This link joins the shoulder and elbow of a six-axis polishing robot. Distances y run outward from the robot's centre plane.

- Shoulder reducer: face at y = 85, body 115 mm across, 16 M5 screws on a 100 mm circle. The turret's face is at y = 66.
- Elbow reducer: axis parallel and 375 mm away, face at y = 86, body 90 mm across, 16 M4 on 77 mm. The elbow housing's face is at y = 75.
- On the line between the axes, facing inward with their collars at y = 82: two M16 × 1.5 stop screws with 20 mm of thread, 91 mm from the shoulder axis and 77 mm from the elbow axis. Each may take 15 kN sideways, 29 mm from its seat.
- A 28.5 mm conduit runs along the outside. Its clamp bar has two M5 screws 86 mm apart across the arm, 192 mm from the shoulder.
- A motor screw on each axis must be reachable from outside.
- Peak torque: 433 N m at the shoulder, 178 N m at the elbow.
- 1,000 a year, in dusty air.

The arm must be stiff and light. I cast it in A356 in a gravity die, heat treat it to T6 and mill only the seats. Parting at y = 82 lets every pocket draw straight out, without cores.

Both reducers sit in bores on their bodies and are clamped through 10 mm webs. An M16 × 1.5 plug hole in each web reaches the motor screw. Between the ends the arm bows out to y = 128. A channel with its floor at y = 103 runs between the bolt circles, and the conduit's clamp bar spans it.

From inside, pockets leave a 10 mm floor under the channel, and deeper wells beside it leave side walls of about 8 mm. Those walls alone, 40 mm deep and 54 mm off centre, see 433,000 × 58 / 1.87 million = 13 MPa at peak torque. The well under the clamp bar is shallower, which leaves 14 mm for its M5 threads. The stop screws stand beyond the pockets, in 21 mm of solid metal.

CAD program (FreeCAD, mm):

```python
"""Upper arm."""

import math
import FreeCAD as App
import Part
from FreeCAD import Vector

UPPER_ARM = 375
STOCK = 2
LEAD = 0.5  # lead-in chamfers
ZERO_KEY = 6  # a gauge key of this width drops into a notch on both sides of each joint at its zero
CLEAR = {4: 4.5, 5: 5.5}
GEAR2 = {"od": 142, "body": 115, "inner": 100, "inner_n": 16, "screw": 5}
GEAR3 = {"od": 110, "body": 90, "inner": 77, "inner_n": 16, "screw": 4}
STOP_THREAD = 16
STOP_COLLAR = 26
STOP_SEAT = STOP_COLLAR + 1
SHOULDER_R = 78
TURRET_FACE = 66
SHOULDER_STOP_R = 91
ELBOW_R, ARM_WAIST = 64, 58
ARM_INNER, ARM_PARTING, ARM_END, ARM_CROWN = 76, 82, 110, 128
ARM_WEB = 10
CHANNEL_Y = 103
CHANNEL_W = 28
SHOULDER_GEAR_Y, ELBOW_GEAR_Y = 85, 86
POCKETS, POCKET_W, POCKET_L, POCKET_Y = (131, 193, 255), 78, 50, 93
WELLS, WELL_W = [(42, 87, 22, 111), (39, 131, 54, 117), (37, 193, 54, 114), (36, 255, 54, 118), (36, 303, 29, 113)], 28  # x, z, length and floor beside the channel
ELBOW_STOP_R, ARM_STOP_Y, GATE_FLAT = 77, 82, 0.7
WEB_PLUG = 16  # the motor screw comes out through its hole when a motor is changed
BAR_Z = 192
BAR_SPOTS = (-43, 43)
ARM_ENDS = ((GEAR2, SHOULDER_GEAR_Y, 0), (GEAR3, ELBOW_GEAR_Y, UPPER_ARM))
Y_DIR = Vector(0, 1, 0)


def polar(r, angle):
    return r * math.cos(math.radians(angle)), r * math.sin(math.radians(angle))


def circle_of(d, count):
    return [polar(d / 2, (k + 0.5) * 360 / count) for k in range(count)]


def draft(length, angle):
    return length * math.tan(math.radians(angle))


def outline(points):
    """A closed outline of (point, corner radius) pairs."""
    bends = []
    for i, (p, r) in enumerate(points):
        a = (points[i - 1][0] - p).normalize()
        b = (points[(i + 1) % len(points)][0] - p).normalize()
        half = a.getAngle(b) / 2
        t = r / math.tan(half)
        middle = p + (a + b).normalize() * (r / math.sin(half) - r)
        bends.append((p + a * t, middle, p + b * t, r))
    edges = []
    for i, (start, middle, end, r) in enumerate(bends):
        if r:
            edges.append(Part.Arc(start, middle, end).toShape())
        edges.append(Part.LineSegment(end, bends[(i + 1) % len(bends)][0]).toShape())
    return Part.Wire(edges)


def rounded(width, height, radius, x, y, z):
    w, h = width / 2, height / 2
    return outline([(Vector(x + i * w, y, z + j * h), radius) for i, j in ((1, -1), (1, 1), (-1, 1), (-1, -1))])


def cylinder(d, x, z, low, high):
    """A cylinder along Y between two heights."""
    return Part.makeCylinder(d / 2, high - low, Vector(x, low, z), Y_DIR)


def bore(d, y, z, depth):
    """A flat-bottomed seat with a lead-in."""
    profile = [(0, depth), (d / 2, depth), (d / 2, LEAD), (d / 2 + LEAD, 0), (0, 0), (0, depth)]
    face = Part.Face(Part.makePolygon([Vector(r, y + h, z) for r, h in profile]))
    return face.revolve(Vector(0, y, z), Y_DIR, 360)


def arm_outline(y, inset=0):
    low, high = polar(SHOULDER_R - inset, 9), polar(ELBOW_R - inset, -5)
    waist = ARM_WAIST - inset
    low_right, low_left = Vector(low[0], y, low[1]), Vector(-low[0], y, low[1])
    high_right, high_left = Vector(high[0], y, UPPER_ARM + high[1]), Vector(-high[0], y, UPPER_ARM + high[1])
    arcs = [
        Part.Arc(low_left, Vector(0, y, inset - SHOULDER_R), low_right),
        Part.Arc(low_right, Vector(waist, y, 0.62 * UPPER_ARM), high_right),
        Part.Arc(high_right, Vector(0, y, UPPER_ARM + ELBOW_R - inset), high_left),
        Part.Arc(high_left, Vector(-waist, y, 0.62 * UPPER_ARM), low_left),
    ]
    return Part.Wire([arc.toShape() for arc in arcs])


def well(width, length, radius, x, z, floor, taper):
    inset = draft(floor - ARM_INNER, taper)
    mouth = rounded(width, length, radius, x, ARM_INNER, z)
    bottom = rounded(width - 2 * inset, length - 2 * inset, radius - inset, x, floor, z)
    pocket = Part.makeLoft([mouth, bottom], True, True)
    return pocket.makeFillet(4, [e for e in pocket.Edges if e.BoundBox.YMin > floor - 0.01])


def upper_arm_skin():
    height = ARM_CROWN - ARM_PARTING + 2
    skin = Part.makeLoft([arm_outline(ARM_PARTING), arm_outline(ARM_PARTING + height, draft(height, 2))], True, True)
    bow = [(ARM_END, -100, 0), (ARM_END, 30, 90), (ARM_CROWN, 110, 150), (ARM_CROWN, 285, 70), (ARM_END, 340, 50), (ARM_END, 460, 0), (150, 460, 0), (150, -100, 0)]
    bow = outline([(Vector(-100, y, z), r) for y, z, r in bow])
    skin = skin.cut(Part.Face(bow).extrude(Vector(200, 0, 0)))
    # the rim of the crown, without the lines that cross it
    crown = [e for e in skin.Edges if e.BoundBox.YMin > ARM_PARTING + 1 and e.BoundBox.ZLength > 1]
    skin = skin.makeFillet(7, crown)

    height = ARM_PARTING - ARM_INNER
    inner = Part.makeLoft([arm_outline(ARM_PARTING), arm_outline(ARM_INNER, draft(height, 3))], True, True)
    skin = skin.fuse(inner).removeSplitter()
    height = ARM_INNER - TURRET_FACE - 1
    skirt = Part.makeCone(SHOULDER_R - 1, SHOULDER_R - 1 - draft(height, 2), height, Vector(0, ARM_INNER, 0), Vector(0, -1, 0))
    skin = skin.fuse(skirt).removeSplitter()

    for gear, y, z in ARM_ENDS:  # recesses for the bolt circles
        r = (gear["inner"] + 14) / 2
        skin = skin.cut(Part.makeCone(r, r + draft(40, 8), 40, Vector(0, y + ARM_WEB + 1.5, z), Y_DIR))

    w = CHANNEL_W / 2
    channel = [(w, CHANNEL_Y), (w + 8, ARM_CROWN + 8), (-w - 8, ARM_CROWN + 8), (-w, CHANNEL_Y)]
    channel = outline([(Vector(x, y, 0), 4) for x, y in channel])
    skin = skin.cut(Part.Face(channel).extrude(Vector(0, 0, UPPER_ARM)))

    for z in POCKETS:  # ribbed inner side
        skin = skin.cut(well(POCKET_W, POCKET_L, 10, 0, z, POCKET_Y, 5))
    for x, z, length, top in WELLS:
        for side in (-1, 1):
            skin = skin.cut(well(WELL_W, length, 9, side * x, z, top, 3))
    return skin


arm = upper_arm_skin()
arm = arm.cut(Part.makeBox(200, 100, 20, Vector(-100, 50, GATE_FLAT - SHOULDER_R - 20)))

arm = arm.cut(bore(GEAR2["od"] + 2, TURRET_FACE + 1, 0, 5))
arm = arm.cut(bore(GEAR2["body"], TURRET_FACE + 6, 0, SHOULDER_GEAR_Y - TURRET_FACE - 6))
arm = arm.cut(bore(GEAR3["body"], ARM_INNER, UPPER_ARM, ELBOW_GEAR_Y - ARM_INNER))

for z in (SHOULDER_STOP_R, UPPER_ARM - ELBOW_STOP_R):
    arm = arm.cut(cylinder(STOP_SEAT, 0, z, ARM_INNER - 1, ARM_STOP_Y))
    arm = arm.cut(cylinder(STOP_THREAD, 0, z, ARM_STOP_Y - 1, CHANNEL_Y + 1))

for gear, y, z in ARM_ENDS:
    arm = arm.cut(cylinder(gear["inner"] + 13, 0, z, y + ARM_WEB, y + ARM_WEB + STOCK))
    holes = [cylinder(CLEAR[gear["screw"]], x, z + dz, y - 1, y + ARM_WEB + 1) for x, dz in circle_of(gear["inner"], gear["inner_n"])]
    holes.append(cylinder(WEB_PLUG, 0, z, y - 1, y + ARM_WEB + 1))
    arm = arm.cut(holes)

for x in BAR_SPOTS:
    arm = arm.cut(cylinder(5, x, BAR_Z, ARM_CROWN - 15.6, ARM_CROWN + 1))

# zero notches in the rims
arm = arm.cut(cylinder(ZERO_KEY, SHOULDER_R, 0, TURRET_FACE - 3, TURRET_FACE + 9))
arm = arm.cut(cylinder(ZERO_KEY, -ELBOW_R, UPPER_ARM, ARM_INNER - 4, ARM_INNER + 5))

result = arm.removeSplitter()
Part.show(result)
```
